- Folding arm of a 100 g quadcopter; it carries one motor, gear and rotor.
- Datum: the rotor axis and a level plane P, 15.2 mm above the floor.
- Hinge: 5 mm vertical post, 74.5 mm inboard and 8.5 mm to the right, looking outboard. The arm is held between faces 1.9 and 9.6 mm below P.
- A sprung 90° nose presses toward the post with up to 6 N, from inboard and 32.5° to the left of the open arm's line, looking outboard; it must click at open and at 122° folded, clockwise from above. A fixed stop, 1.8 mm wide and with its top 2.5 mm below P, meets the open arm 9.3 mm from the hinge.
- Motor: 8 x 16 mm, lying along the arm, axis 5.4 mm below P, nose 8.9 mm inboard. Its two 0.7 mm leads, with a plug 3 mm wide and 1.2 mm thick, leave over the neck beside the hinge.
- Rotor shaft in two bushes, 3 mm across and 2 mm long. Below them a 16.1 mm gear turns.
- A cover closes the underside with 1.4 mm screws at 11.6 mm inboard, ±5.9 mm, and 42.5 mm inboard. A 3.8 mm wide hook at its outer end catches in the pod's wall 8.8 mm below P, and its rim bears in the pod 8.9 mm below P.
- Blades sweep 4.7 mm above P.
- Thrust 0.42 N; a hand may push 15 N at the rotor.
- 200,000 a year.

Motor, gear and leads must all go in from one side, so the arm is a channel open below, 11.5 mm wide and 12.3 mm deep with 1 mm walls, moulded in ABS. Its end widens into a round pod for the gear.

Two saddles, bored 7.96 mm, grip the can at nose and tail. Six 2.5 mm holes above it let cooling air in. A tube in the pod holds the bushes 5.2 mm apart between centres, in seats 0.04 mm tight.

The neck is only 7.5 mm deep, to fit between the hinge's faces. Its eye has a 5.1 mm bore and grows to 4.6 mm radius where the nose rides, with a square notch for each click. A ramp under that cam pushes the nose back as the arm is lowered on.

A 15 N push puts 15 x 75/9.3 = 121 N on the stop. So the neck is solid there, with a gusset into the outer wall. The stop's face is flat, but the neck's plain edge is drafted and begins to round there, so they would touch almost at a point, and yield before 15 N. The edge therefore has a flat pad, 3 mm wide, moulded from below like the notches so that it leans with the stop's face. Over 1.8 x 7 = 12.6 mm² the 121 N is 10 MPa, a quarter of ABS's yield. That counts on even contact, so where yield begins has to be tested.

A push up or down is harder on the neck. Past its solid part it is an open channel. With 1 mm side walls its section modulus would be 26 mm³, and 15 x 66/26 = 38 MPa would leave almost no margin to ABS's yield at about 40. So the side walls are 2 mm thick as far as 26 mm from the hinge; the inner millimetre ends 1.2 mm above the neck's lower edge to leave the cover its room. That makes 35 mm³ and 15 x 66/35 = 28 MPa; the stop still needs its test.

The model, in build123d:

```python
"""Rear left arm."""

import functools
import math
from build123d import *

WALL = 1.0
SKIN = 1.1  # thickness of the pod's sunken top and of its ledges
RIB = 1.0
DRAFT, ROUND_DRAFT = 0.6, 1
PLAY = 0.1
TIGHT = 0.04
LEAD_IN = 0.3
BLEND_R = 0.5  # on the arm's top edges
UP, DOWN = 1, -1
SIDES = (1, -1)
PILOT_D = 1.1
PILOT_DEPTH = 4.6
BOSS_D = 3.2
REAR = dict(x=22, y=31, z=15.2, reach=74.5, sweep=32.5, fold=122, land=126.9)
CRANK = 8.5  # the hinge stands this far beside the arm's centre line
ARM_HALF, ARM_DEPTH = 5.75, 12.3
NECK_TOP, NECK_BOTTOM = -2, -9.5
STEP_AT, STEP_SKEW, STEP_RUN = 20, 21, 1.5
RAMP = (19.5, 26)
ELBOW_R, THROAT_R, ELBOW_ANGLE = 9, 3.5, 59
EYE_R, EYE_BORE = 3.7, 5.1  # a running fit on the post
CAM_R, CAM_OVERRUN = 4.6, 30  # the eye is this large where the detent spring rides on it
CAM_FOOT_R, CAM_RAMP = 3.5, 1.8  # its lower edge is a ramp that pushes the spring back as the arm goes on
NOTCH_APEX, NOTCH_FLOOR, NOTCH_LEAD = 3.5, 3.8, 4  # square V notches; the open one is turned past the stop, so that the spring holds the arm against it
DETENT_W = 5
DETENT_DROP = 0.3
STOP_T = 1.8
STOPS_BEAR_AT, NECK_GUSSET, NECK_POCKET_D, NECK_POCKET_AT = 9.3, 3, 3.4, (3.3, -5.5)  # a pocket in the solid neck
NECK_WALL, NECK_WALL_FOOT = 2, -8.3  # side walls of the neck's open part; their inner half ends above the cover's floor
PAD_FACE, PAD_ENDS = 3.92, (7.8, 10.8)  # the flat that meets the stop, counted from the hinge: inboard, and along the stop's face
LEAD_EXIT_AT, LEAD_GROOVE_L, LEAD_GROOVE_W, LEAD_GROOVE_FLOOR, LEAD_GROOVE_ANGLE = 4.8, 10.8, 1.4, -3.6, -16
VENT_D, VENT_FIRST, VENT_PITCH, VENT_Y, VENT_PAIRS = 2.5, 12.6, 4.9, 2.6, 3
EAR_X, EAR_Y, EAR_D, EAR_TOP, COVER_SEAT = -11.6, 5.9, 3.0, -3, -8.5
COVER_POST_D = 4.8
ROOT_SCREW_AT = 32
POD_R, POD_DISC_R, POD_DISC_H, POD_EDGE_R = 9.6, 8.3, 1.4, 0.8
BAND_SHIFT, BAND_TOP, LATCH_W, LATCH_SILL = 1.2, -6.3, 4.4, -8.8
POD_RIB_D, POD_RIB_TOP, POD_RIB_ANGLES = 2.4, -1.3, (42, -42)
CORNER_RIB_D, CORNER_RIB_AT = 1.8, (-7.9, 5.9)
SLOTS, SLOT_IN, SLOT_OUT, SLOT_ANGLE = 3, 2.6, 4.2, 70
TUBE_D, TUBE_TOP = 5.0, 0.6
TUBE_BOTTOM, TUBE_BORE = -6.2, 2.2
RIM_TOP = -8.9
LEDGE_IN, LEDGE_ANGLES = 8.3, (35, 65, -35, -65)  # ribs in the pod on which the cover's rim bears
MOTOR_D, MOTOR_L, MOTOR_FACE, MOTOR_Z = 8, 16, 8.9, -5.4
MOTOR_STOP_W, MOTOR_CLEAR, MOTOR_FLOAT = 2.4, 2.2, 0.25  # the end stops keep clear of the motor's shaft and leads
SADDLES = [(-MOTOR_FACE - SKIN, -MOTOR_FACE), (-MOTOR_FACE - MOTOR_L - MOTOR_FLOAT, SKIN - MOTOR_FACE - MOTOR_L)]  # from and to, at the can's nose and tail
CHEEK_DEPTH = 1.4
BUSH_D = 3
BUSH_L = 2
BUSH_PROUD = 0.2


def polar(r, degrees, about=(0, 0)):
    return about[0] + r * math.cos(math.radians(degrees)), about[1] + r * math.sin(math.radians(degrees))


def mirrored(half):
    """The corners of an outline's right half, followed by those of its left."""
    return [*half, *((-p[0], *p[1:]) for p in reversed(half) if p[0])]


def outline(corners, inset=0.0):
    """A sketch through corners (x, y) or (x, y, radius)."""
    with BuildSketch() as sketch:
        Polygon(*(c[:2] for c in corners), align=None)
        for x, y, radius in (c for c in corners if len(c) == 3):
            fillet(sketch.vertices().sort_by_distance((x, y, 0))[0], radius)
        if inset:
            offset(amount=-inset, kind=Kind.INTERSECTION)
    return sketch.sketch


def plate(x0, x1, y0, y1, radius=0.0):
    return outline([(x, y, radius) if radius else (x, y) for x, y in ((x0, y0), (x1, y0), (x1, y1), (x0, y1))])


def drafted(sketch, root, tip, at=None, angle=DRAFT):
    """A prism from height root to height tip that narrows toward the tip; it has the sketch's size at height at (the root if left out)."""
    neutral = Plane(origin=(0, 0, root if at is None else at), z_dir=(0, 0, math.copysign(1, tip - root)))
    prism = Solid.extrude(Pos(0, 0, root) * sketch.face(), (0, 0, tip - root))
    return prism.draft([f for f in prism.faces() if abs(f.normal_at().Z) < 0.5], neutral, angle)


def pin(d, root, tip, x=0.0, y=0.0, angle=DRAFT):
    """A round boss, or the core pin of a hole, d across at its root."""
    length = abs(tip - root)
    axis = Plane(origin=(x, y, root), x_dir=(1, 0, 0), z_dir=(0, 0, tip - root))
    return Solid.make_cone(d / 2, d / 2 - length * math.tan(math.radians(angle)), length, axis) if angle else Solid.make_cylinder(d / 2, length, axis)


def hole(d, z0, z1, x=0.0, y=0.0):
    return pin(d, z0, z1, x, y, angle=0)


def lead_in(d, mouth, way, x=0.0, y=0.0):
    """The chamfer at the mouth of a bore d across."""
    return pin(d + LEAD_IN, mouth, mouth + way * (LEAD_IN + PLAY), x, y, angle=30)


def rib(x0, x1, y0, y1, root, tip):
    """A rib with that size at its tip."""
    return drafted(plate(min(x0, x1), max(x0, x1), min(y0, y1), max(y0, y1)), root, tip, at=tip)


def across(profile, x0=-60.0, x1=60.0):
    """A side profile (y, z), drawn across from x0 to x1."""
    return Solid.extrude(Plane.YZ.offset(x0) * outline(profile).face(), (x1 - x0, 0, 0))


def along(profile, y0=-100.0, y1=100.0):
    """A profile (x, z), drawn along from y0 to y1."""
    return Solid.extrude(Plane.XZ.offset(-y0) * outline(profile).face(), (0, y1 - y0, 0))


def pilot(x, y, mouth, way, depth=PILOT_DEPTH):
    return pin(PILOT_D + PLAY / 2, mouth, mouth + way * depth, x, y)


def elbow_point(arm, distance, out=0.0):
    """A point along the neck's straight outer edge, counted from the eye."""
    return polar(distance, -ELBOW_ANGLE, polar(EYE_R + out, 270 - ELBOW_ANGLE, (-arm["reach"], CRANK)))


def throat_centre(arm):
    rise = ARM_HALF + THROAT_R - CRANK
    return -arm["reach"] + math.sqrt((EYE_R + THROAT_R) ** 2 - rise**2), ARM_HALF + THROAT_R


def arm_plan(arm, inset=0.0):
    """Arm and cranked neck from above: with the eye, or, for the channel inside, clear of it."""
    hinge, throat = (-arm["reach"], CRANK), throat_centre(arm)
    corner = elbow_point(arm, (elbow_point(arm, 0, -inset)[1] + ARM_HALF - inset) / math.sin(math.radians(ELBOW_ANGLE)), -inset)
    with BuildSketch() as plan:
        add(outline([(0, inset - ARM_HALF), (0, ARM_HALF - inset), (throat[0], ARM_HALF - inset), throat, hinge, elbow_point(arm, 0, -inset), (*corner, ELBOW_R - inset)]))
        with Locations(throat):
            Circle(THROAT_R + inset, mode=Mode.SUBTRACT)
        with Locations(hinge):
            Circle(EYE_R + inset - WALL + PLAY if inset else EYE_R, mode=Mode.SUBTRACT if inset else Mode.ADD)
    return plan.sketch


def underside(arm, rise=0.0):
    """The arm's lower edge from the side: shallow neck, ramp, full depth."""
    x, lean = -arm["reach"], rise * 0.2
    return [(x - 15, NECK_BOTTOM + rise), (x + RAMP[0] + lean, NECK_BOTTOM + rise), (x + RAMP[1] + lean, rise - ARM_DEPTH), (25, rise - ARM_DEPTH)]


def below_arm(arm, rise=0.0):
    edge = underside(arm, rise)
    return along([*edge, (edge[-1][0], -60), (edge[0][0], -60)], -30, 30)


def arm_hull(arm, inset=0.0):
    """Arm and pod as one body, or with inset the room inside them; it runs on below the lower edge."""
    low, lean = -ARM_DEPTH - 1, math.tan(math.radians(ROUND_DRAFT))
    step = [(-40, NECK_TOP - inset), (inset / 2 - STEP_RUN, NECK_TOP - inset), (inset / 2, -inset), (80, -inset), (80, -20), (-40, -20)]
    r, disc = POD_R - inset, POD_DISC_R - inset
    with BuildPart() as hull:
        add(drafted(arm_plan(arm, inset), low, 1, at=NECK_BOTTOM))
        add(Pos(STEP_AT - arm["reach"], 0) * Rot(0, 0, -STEP_SKEW) * along(step, -50, 50), mode=Mode.INTERSECT)
        if not inset:
            fillet(hull.faces().sort_by(Axis.Z)[-1].edges().filter_by(Axis.X), BLEND_R)
        with BuildSketch(Plane.XZ):
            add(outline([(0, low), (r - low * lean, low), (r, 0.3 - inset, POD_EDGE_R), (disc, 0.3 - inset), (disc, POD_DISC_H - inset, POD_EDGE_R), (0, POD_DISC_H - inset)]))
        revolve(axis=Axis.Z)
        add(pin(2 * r + 0.2, low, BAND_TOP - inset, BAND_SHIFT, angle=ROUND_DRAFT))
    return hull.part


def cover_screws(arm):
    return [(EAR_X, EAR_Y), (EAR_X, -EAR_Y), (ROOT_SCREW_AT - arm["reach"], 0)]


def motor_room(beyond=0.0):
    """The saddles close this tightly round the can."""
    tail, nose = SADDLES[1][0] - beyond, SADDLES[0][1] + beyond
    return Solid.make_cylinder((MOTOR_D - TIGHT) / 2, nose - tail, Plane(origin=(tail, 0, MOTOR_Z), z_dir=(1, 0, 0)))


def motor_way():
    """The way in between the saddles' cheeks, with its lead-in."""
    half, low = (MOTOR_D - TIGHT) / 2, MOTOR_Z - CHEEK_DEPTH
    return across(mirrored([(half, MOTOR_Z), (half, low + 2 * LEAD_IN), (half + LEAD_IN, low)]), SADDLES[1][0], SADDLES[0][1])


def neck_fill(arm):
    """The neck is solid from the eye to behind the place where the stop bears on it, and a gusset leads from there into the elbow's wall"""
    start, end = Vector(elbow_point(arm, STOPS_BEAR_AT)), Vector(STOPS_BEAR_AT - arm["reach"] - STOP_T, ARM_HALF)
    plan = outline([(-8, -STOP_T - NECK_GUSSET - 3), (-5, -STOP_T - NECK_GUSSET), (NECK_GUSSET - 5, -STOP_T), (8, -STOP_T), (8, 14), (-8, 14)])
    return Plane(origin=(start + end) / 2, x_dir=end - start, z_dir=(0, 0, 1)) * drafted(plan, 0, NECK_BOTTOM - PLAY, at=NECK_BOTTOM - PLAY)


def neck_walls(arm):
    """What the side walls of the neck's open part take from the room inside"""
    return [rib(-arm["reach"], RAMP[1] - arm["reach"], side * (ARM_HALF - NECK_WALL), side * ARM_HALF, -WALL / 2, NECK_WALL_FOOT) for side in SIDES]


def stop_pad(arm):
    """A block on the neck's edge, and the core that shapes its face from below, so that it leans with the stop's face"""
    place, (start, end) = Pos(-arm["reach"], CRANK) * Rot(0, 0, 180 + arm["sweep"]), PAD_ENDS
    block = drafted(plate(PAD_FACE - 1, PAD_FACE + 0.4, start, end), NECK_BOTTOM, NECK_TOP)
    core = drafted(plate(PAD_FACE, PAD_FACE + 1, start - 0.3, end + 0.3), NECK_BOTTOM - 1, NECK_TOP + PLAY, at=NECK_BOTTOM)
    return place * block, place * core


def groove_place(arm):
    """The mouth of the groove in the neck's top; x runs out along it."""
    return Location((*elbow_point(arm, LEAD_EXIT_AT), 0), (0, 0, LEAD_GROOVE_ANGLE))


def lead_groove(arm):
    """It grips the motor's leads, whose plug comes up edgewise through its far end, and which leave beside the eye"""
    return groove_place(arm) * rib(-1.5, LEAD_GROOVE_L, -LEAD_GROOVE_W / 2, LEAD_GROOVE_W / 2, NECK_TOP + 1, LEAD_GROOVE_FLOOR)


def detent_notches(arm):
    """Where the spring's nose rests with the arm open and folded"""
    wide = CAM_R + 0.5
    notch = outline([(r, side * (r - NOTCH_APEX)) for r, side in ((NOTCH_FLOOR, -1), (wide, -1), (wide, 1), (NOTCH_FLOOR, 1))])
    top = NECK_BOTTOM - DETENT_DROP + DETENT_W + 0.4
    return [Pos(-arm["reach"], CRANK) * Rot(0, 0, 180 + arm["sweep"] - turn) * drafted(notch, NECK_BOTTOM - 1, top, at=NECK_BOTTOM) for turn in (-NOTCH_LEAD, arm["fold"])]


def cam_sector(arm, r0, r1, more=0):
    inboard = 180 + arm["sweep"]
    return Pos(-arm["reach"], CRANK) * sector(r0, r1, inboard - arm["fold"] - CAM_OVERRUN - more, inboard + CAM_OVERRUN + more)


def cam_ramp(arm):
    """What the ramp takes off the cam's lower edge"""
    wide, top = CAM_R + PLAY, NECK_BOTTOM + CAM_RAMP
    cone = Solid.make_cone(CAM_FOOT_R, wide, CAM_RAMP, Plane((-arm["reach"], CRANK, NECK_BOTTOM)))
    return Solid.extrude(Pos(0, 0, top - PLAY / 2) * cam_sector(arm, EYE_R - 0.5, wide + 0.5, 2).face(), (0, 0, PLAY / 2 - CAM_RAMP)) - cone


def arm_core_pins(arm):
    """What the underside of an arm has beside its room: notches for the cover's posts, pilots, the eye's bore, ramp and notches, and the neck's pocket."""
    low = -ARM_DEPTH - 1
    return [*(pin(COVER_POST_D + 6 * PLAY, low, COVER_SEAT, x - 1.5 * PLAY, y) for x, y in cover_screws(arm)[:2]), *(pilot(x, y, COVER_SEAT, UP) for x, y in cover_screws(arm)),
            pin(EYE_BORE, NECK_BOTTOM, NECK_TOP, -arm["reach"], CRANK), lead_in(EYE_BORE, NECK_BOTTOM, UP, -arm["reach"], CRANK), cam_ramp(arm), *detent_notches(arm),
            pin(NECK_POCKET_D, NECK_BOTTOM, LEAD_GROOVE_FLOOR - SKIN, NECK_POCKET_AT[0] - arm["reach"], NECK_POCKET_AT[1] + CRANK)]


def latch_window():
    return rib(POD_R - 1, POD_R + 3, -LATCH_W / 2, LATCH_W / 2, BAND_TOP + 1, LATCH_SILL) - pin(2 * POD_R + 0.44, LATCH_SILL - 1, 0, angle=ROUND_DRAFT)


def sector(r0, r1, start, end):
    with BuildSketch() as fan:
        Circle(r1)
        if r0:
            Circle(r0, mode=Mode.SUBTRACT)
        Polygon((0, 0), *(polar(2 * r1, start + (end - start) * k / 4) for k in range(5)), align=None, mode=Mode.INTERSECT)
    return fan.sketch


def pod_ledges():
    return [Rot(0, 0, angle) * rib(LEDGE_IN, POD_R + BAND_SHIFT, -SKIN / 2, SKIN / 2, POD_DISC_H, RIM_TOP) for angle in LEDGE_ANGLES]


def shape_arm(arm):
    with BuildPart() as part:
        add(arm_hull(arm))
        for side in SIDES:
            add(pin(EAR_D, COVER_SEAT, EAR_TOP, EAR_X, side * EAR_Y))
            add(pin(CORNER_RIB_D + 0.2, -ARM_DEPTH, -0.4, CORNER_RIB_AT[0], side * CORNER_RIB_AT[1]))
        for angle in POD_RIB_ANGLES:
            add(pin(POD_RIB_D, BAND_TOP - 0.5, POD_RIB_TOP, *polar(POD_R - 0.35, angle)))
        add(arm_hull(arm, WALL).cut(*(pin(EAR_D - PLAY, 0, COVER_SEAT, x, y) for x, y in cover_screws(arm)[:2]), neck_fill(arm), *neck_walls(arm), *pod_ledges()), mode=Mode.SUBTRACT)
        add(below_arm(arm), mode=Mode.SUBTRACT)
        add([latch_window(), lead_groove(arm)], mode=Mode.SUBTRACT)
        # bearing tube, sunk in the pod's top, with a seat at each end, in which the gear below and the rotor's hub above keep the bushes
        add(pin(2 * (SLOT_OUT + WALL), POD_DISC_H - 0.5, TUBE_TOP - SKIN))
        add(pin(TUBE_D + PLAY, TUBE_TOP, TUBE_BOTTOM))
        add(hole(2 * SLOT_OUT, TUBE_TOP, POD_DISC_H), mode=Mode.SUBTRACT)
        add(pin(TUBE_BORE, TUBE_BOTTOM, TUBE_TOP), mode=Mode.SUBTRACT)
        for end, way in ((TUBE_TOP, DOWN), (TUBE_BOTTOM, UP)):
            add(hole(BUSH_D - TIGHT, end, end + way * (BUSH_L - BUSH_PROUD)), mode=Mode.SUBTRACT)
            add(lead_in(BUSH_D - TIGHT, end, way), mode=Mode.SUBTRACT)
        # saddles and end stops of the motor
        inner = ARM_HALF - WALL / 2
        for x0, x1 in SADDLES:
            add(drafted(plate(x0, x1, -inner, inner), -WALL / 2, MOTOR_Z - CHEEK_DEPTH, at=MOTOR_Z + MOTOR_CLEAR))
        for x in (-MOTOR_FACE, -MOTOR_FACE - MOTOR_L - MOTOR_FLOAT - RIB):
            add(Pos(x, -MOTOR_STOP_W / 2, MOTOR_Z + MOTOR_CLEAR) * Solid.make_box(RIB, MOTOR_STOP_W, -MOTOR_Z - MOTOR_CLEAR - WALL / 2))
        add([motor_room(), motor_way()], mode=Mode.SUBTRACT)
        add(pin(BOSS_D, -WALL / 2, COVER_SEAT, *cover_screws(arm)[2]))
        # cooling holes over the motor, and slots round the bearing tube
        with BuildSketch(Plane.XY.offset(POD_DISC_H)):
            with Locations((-VENT_FIRST - VENT_PITCH * (VENT_PAIRS - 1) / 2, 0)):
                with GridLocations(VENT_PITCH, 2 * VENT_Y, VENT_PAIRS, 2):
                    Circle(VENT_D / 2)
        extrude(amount=-POD_DISC_H - WALL - PLAY, mode=Mode.SUBTRACT)
        with BuildSketch(Plane.XY.offset(TUBE_TOP)):
            with PolarLocations(0, SLOTS):
                add(sector(SLOT_IN, SLOT_OUT, -SLOT_ANGLE / 2, SLOT_ANGLE / 2))
        extrude(amount=-SKIN, mode=Mode.SUBTRACT)
        # the eye's cam
        with BuildSketch(Plane.XY.offset(NECK_BOTTOM)):
            add(cam_sector(arm, EYE_R - 0.5, CAM_R))
        extrude(amount=NECK_TOP - NECK_BOTTOM, taper=DRAFT)
        # the flat pad that meets the stop
        block, core = stop_pad(arm)
        add(block)
        add(core, mode=Mode.SUBTRACT)
        add(arm_core_pins(arm), mode=Mode.SUBTRACT)
    return part.part


@functools.cache
def make_rear_right_arm():
    return shape_arm(REAR)


part = make_rear_right_arm()

with BuildPart() as image:
    add(part)
    mirror(about=Plane.XZ, mode=Mode.REPLACE)

result = image.part
```
